At each end of its travel, an air piston must land softly on a flat metal cap, and this part takes the landing. It sits around a 5 mm neck, 1 mm long, between the piston's flat face (9.1 mm across) and a 5.8 mm boss that it has to pass. The cap's face has a central hole that opens to 7.1 mm and a 1.5 mm slot across it; the bore around is at least 10 mm. Air and magnets together press with about 110 N, at -10 to 60 °C. No separate fastener is wanted, and 20,000 are used a year.

The part has to stretch over the boss and then take repeated knocks, which suits a urethane: moulded TPU.

Its bore is 5 mm, the size of the neck. Passing the 5.8 mm boss stretches it by 16 %, after which it closes behind the boss and stays put. The thickness of 1 mm fills the neck.

The outside is 9 mm. That keeps it on the piston's flat face and leaves 0.5 mm all round for the rubber to bulge before it meets the bore. The outer edge on the striking side is rounded by 0.3 mm, so the contact runs from 7.1 to 8.4 mm across. Less the slot, that is about 14 mm², and 110 / 14 gives roughly 8 MPa. How well it keeps its thickness under that, when warm, has to be tested, because any set adds to the piston's travel.

The part in build123d (millimetres):

```python
"""Bumper."""

from build123d import *

EDGE = 0.3  # radius of the outer edge on the striking side
NECK_D = 5
BUMPER_D, BUMPER_T = 9, 1


def rim(builder, d, z):
    """The round edge of diameter d at height z."""
    return [e for e in builder.edges().filter_by(GeomType.CIRCLE) if abs(2 * e.radius - d) < 1e-4 and (e.arc_center - Vector(0, 0, z)).length < 1e-4]


def annulus(outside, inside, z=0):
    """A ring's outline at height z."""
    with BuildSketch(Plane.XY.offset(z)) as sketch:
        Circle(outside / 2)
        Circle(inside / 2, mode=Mode.SUBTRACT)
    return sketch.sketch


with BuildPart() as bumper:
    extrude(annulus(BUMPER_D, NECK_D), amount=BUMPER_T)
    fillet(rim(bumper, BUMPER_D, BUMPER_T), EDGE)

result = bumper.part
```
